A glue syringe stands beside a jet valve, locked at its foot to a Luer fitting. Its barrel needs a steady higher up while the robot moves and while the operator twists the air cap on or off. Heights are from the valve's underside; the valve's side face is the datum for distance.

- Syringe's axis: upright, 34.5 mm out from the face, at y = 0, level with the valve's needle.
- Barrels are 25 to 26 mm across and start at height 27; their wings and cap begin at 130.
- Valve's face: y -14 to 18, height 22 to 71, with M3 threads 7 mm deep at y ±9, height 39.5.
- The syringe goes in from above and is held or freed by hand, without tools.
- Glue and solvent wipes.
- Loads are light: a full syringe under 0.1 kg, at 5.5 m/s² sideways.
- 1,200 a year.

A closed ring guides the barrel from above and cannot be left open by mistake. It is bored 26.5 mm, so a 26 mm barrel drops through, and a thumb screw in its outer side takes up the play and stops the barrel from turning with the cap.

The ring is 6 mm thick, at height 47 to 53. That is 20 mm above the barrel's lower end, clear of the Luer fitting, and leaves the wings and cap free. Its wall is 2.75 mm, too thin for a useful thread, so a 9 mm wide boss gives the M3 thumb screw about 7 mm.

The foot is 5 mm thick and drops 12 mm below the ring. Its two screws therefore lie under the ring, where a straight key reaches them with the syringe out.

Ring, arm and foot are milled from one piece of 6061-T6 flat bar and left bare. With loads this small, sizes follow from threads and handling, not from strength.

CAD program (CadQuery, mm):

```python
"""Syringe holder. x = 0 is the axis of the valve's needle: the valve's side face lies at x = -14.5, and the holder reaches out to -x. z is the height from the valve's underside."""

import cadquery as cq

SIDES = (-1, 1)
CLEARANCE = {3: 3.4, 4: 4.5, 5: 5.5, 6: 6.6}
BODY_HALF = 14.5
SYRINGE_X = -49
HOLDER_Z, HOLDER_T, HOLDER_D, HOLDER_HALF, HOLDER_FOOT, HOLDER_DROP, HOLDER_BOSS = 47, 6, 32, 13, 5, 12, 20
HOLDER_BORE = 26.5
HOLDER_SCREWS = [(s * 9, 39.5) for s in SIDES]

foot, top = -BODY_HALF - HOLDER_FOOT, HOLDER_Z + HOLDER_T
plan = cq.Workplane("XY", origin=(SYRINGE_X, 0, HOLDER_Z))
arm = plan.box(-BODY_HALF - SYRINGE_X, 2 * HOLDER_HALF, HOLDER_T, centered=(False, True, False))
boss = plan.center(-HOLDER_BOSS, 0).box(HOLDER_BOSS, 9, HOLDER_T, centered=(False, True, False))
bore = plan.circle(HOLDER_BORE / 2).extrude(HOLDER_T)

foot_block = cq.Workplane("XY", origin=(foot, 0, HOLDER_Z - HOLDER_DROP)).box(
    HOLDER_FOOT, 2 * HOLDER_HALF, HOLDER_DROP + HOLDER_T, centered=(False, True, False)
)
screws = (
    cq.Workplane("YZ", origin=(foot, 0, 0))
    .pushPoints(HOLDER_SCREWS)
    .circle(CLEARANCE[3] / 2)
    .extrude(HOLDER_FOOT)
)
boss_hole = (
    cq.Workplane("YZ", origin=(SYRINGE_X - HOLDER_BOSS, 0, top - HOLDER_T / 2))
    .circle(3 / 2)
    .extrude(HOLDER_BOSS - 11)
)

holder = (
    plan.circle(HOLDER_D / 2)
    .extrude(HOLDER_T)
    .union(arm)
    .union(boss)
    .edges("|Z")
    .edges("not (<X or >X)")
    .fillet(3.5)
    .cut(bore)
    .union(foot_block)
    .cut(screws)
    .cut(boss_hole)
)

result = holder
```
